A stand's leg has a post in its middle and a flat top plate 800 mm long. This part is the side sheet that braces one half of that plate from the post; four go on each leg, 1,600 a year.

From the leg's centre line: the post's face is at 20, the top plate ends at 400, and the cabinet is bolted down at 280, where it brings 370 N. The foot's upper face and the top plate's underside are 396 apart, and the sheet is welded to both and to the post.

The outer edge is yours to shape, but users want room for their feet, so leave the leg no wider than 500 at mid-height. A strip 1.5 thick and 58 wide will close the edge between each pair of sheets. It goes through the rolls once, so it can have only one radius.

One radius for the closing strip means one circular arc. Its centre lies 413 mm from the leg's centre line at mid-height, and the sheet is cut to a radius of 194.5. With the 1.5 mm strip inside it, the leg is 440 wide at the waist, and the arms still run out to the end of the top plate at 400.

Steel sheet of 1.5 mm is enough. Two sheets share 370 N at a lever of 260 mm from the post; over their full height of 396 that gives about 1.2 MPa. The upper arm works hardest about 250 from the centre line, where it is 92 mm high: 370 N at a lever of 30 mm gives about 2.6 MPa, still very little for steel. At the bolt the arc still leaves 56 mm of height under the top plate. The tips end about 4 mm high, where there is little left to carry.

The blank is flat, 380 x 396 before the arc, and is laser cut in one go with no folds or holes. It is symmetrical about mid-height, so one cut part serves all eight places when turned over. DC01 welds cleanly to post, foot and strip.

CAD program (FreeCAD, mm):

```python
"""Leg skin."""

import FreeCAD as App
import Part
from FreeCAD import Vector

LEG_SHEET = 1.5
STAND_TUBE = (60, 40)
LEG_H = 400
LEG_LENGTH = 800
LEG_WAIST = 440
LEG_R = 193
LEG_TOP = 4
LEG_CENTRE = LEG_WAIST / 2 + LEG_R
LEG_WEB = LEG_H - LEG_TOP
X = Vector(1, 0, 0)


def make_leg_skin():
    skin = Part.makeBox(
        LEG_SHEET,
        LEG_LENGTH / 2 - STAND_TUBE[1] / 2,
        LEG_WEB,
        Vector(-LEG_SHEET / 2, STAND_TUBE[1] / 2, -LEG_WEB / 2),
    )
    hole = Part.makeCylinder(
        LEG_R + LEG_SHEET,
        LEG_SHEET + 2,
        Vector(-LEG_SHEET / 2 - 1, LEG_CENTRE, 0),
        X,
    )
    return skin.cut(hole)


result = make_leg_skin()
Part.show(result)
```
